This part holds the 96 wells of a PCR plate in line and is what fingers and robots grip. Datum: centre of its top face, z up. Polypropylene wells are moulded through it afterwards, 12 x 8 at 9 mm pitch. Each has a neck 6.3 mm across at z = 0 and 6.37 mm at z = -2, trapped between a 7.4 mm rim above and a 7.2 mm collar below. Four 20° keys on each neck's diagonals reach 7 mm across at z = -2 and run out at z = -1.4.

A cycler block's flat face lies at z = -9.4 and may come 0.3 mm closer. Nests allow 127.76 x 85.48 mm. Pads 6 mm tall and 20 mm wide squeeze the long sides with 15 N, and a middle well is pulled up with 15 N. It must stay stiff at 105 °C, be see-through, show its direction and weigh under 24 g. We need 2 million a year.

The wells fix the seats and the deck's 2 mm, which leaves stiffness, mass and grip. Clear polycarbonate stays rigid at 105 °C, and injection moulding suits 2 million a year.

A skirt 7.5 mm deep stiffens the deck's edge. It gives the pads 7 mm of wall below the 0.5 mm top radius and clears the block by 1.6 mm at its closest. At 1.8 mm thick it cools much like the deck. If a pad bears only on the foot, the stress is 6 × 15 × 5.5 / (20 × 1.8²) = 7.6 MPa.

Skirt, seats and the four 2.6 mm corner holes have 1° of draft and the notches open downward, so nothing undercuts the core. The foot measures 123.8 x 81.3 mm. Three corners are cut by 4 mm and the fourth is only rounded, which shows the direction. The mass is about 21.5 g. How far the 15 N pull bows the deck is to be tested.

The part in build123d (millimetres):

```python
"""Frame. Deck and half skirt. The origin is the middle of the deck's top face."""

from math import radians, tan
from build123d import *

PITCH = 9
COLUMNS, ROWS = 12, 8
LENGTH, WIDTH = 123.5, 81  # at the deck
FRAME_HEIGHT = 7.5
DECK = 2
SKIRT_WALL = 1.8
DRAFT = 1  # on skirt, seats and holes
CORNER_CUT = 4  # at A12, H1 and H12
CORNER_R = 1.5  # on every upright edge; A1 is rounded and not cut
INSIDE_R = 0.8  # between the skirt's walls
EDGE_R = 0.5  # along the top of the skirt
ROOT_R = 0.5  # between deck and skirt
HOLE_D = 2.6
HOLE_SPAN = (114, 72)
SEAT_D = 6.3  # under each rim
KEYS, KEY_ARC = 4, 20  # on the collar, in notches of the seat
KEY_D, KEY_HEIGHT = 7, 0.6
PIN_TAPER = DECK * tan(radians(DRAFT))  # seats and holes widen downward
WELLS = GridLocations(PITCH, PITCH, COLUMNS, ROWS).locations
DOWN = (Align.CENTER, Align.CENTER, Align.MAX)


def keys():
    """The wedges that key a well to its seat. Their flanks point at the axis, so they stay in touch
    as the neck shrinks or warms, and keep the well centred and from turning."""
    with BuildPart() as key:
        with BuildSketch(Plane.XZ):
            Polygon((SEAT_D / 2, -DECK), (KEY_D / 2, -DECK), (SEAT_D / 2, KEY_HEIGHT - DECK), align=None)
        revolve(axis=Axis.Z, revolution_arc=KEY_ARC)
    # On the diagonals, where the deck is widest between seats
    return [place * key.part for place in PolarLocations(0, KEYS, 45 - KEY_ARC / 2)]


with BuildSketch() as outline:
    Rectangle(LENGTH, WIDTH)
    chamfer([v for v in outline.vertices() if v.X > 0 or v.Y < 0], CORNER_CUT)

with BuildPart() as seat:
    Cone(SEAT_D / 2 + PIN_TAPER, SEAT_D / 2, DECK, align=DOWN)
    add(keys())

with BuildPart() as frame:
    with BuildSketch() as outside:
        add(outline.sketch)
        fillet(outside.vertices(), CORNER_R)
    extrude(amount=-FRAME_HEIGHT)
    draft(frame.faces().filter_by(Axis.Z, reverse=True), Plane.XY, DRAFT)
    fillet(frame.edges().group_by(Axis.Z)[-1], EDGE_R)

    # Room under the deck
    underside = Plane.XY.offset(-DECK)
    with BuildSketch(underside) as inside:
        offset(outline.sketch, -SKIRT_WALL)
        fillet(inside.vertices(), INSIDE_R)
    extrude(amount=-FRAME_HEIGHT, mode=Mode.SUBTRACT)
    walls = [f for f in frame.faces() if abs(f.normal_at().Z) < 1e-6]
    draft(walls, underside, -DRAFT)
    fillet(frame.faces().filter_by(Axis.Z).sort_by(Axis.Z)[1].edges(), ROOT_R)

    # Corner holes and well seats
    with GridLocations(*HOLE_SPAN, 2, 2):
        Cone(HOLE_D / 2 + PIN_TAPER, HOLE_D / 2, DECK, align=DOWN, mode=Mode.SUBTRACT)
    with Locations(WELLS):
        add(seat.part, mode=Mode.SUBTRACT)

result = frame.part
```
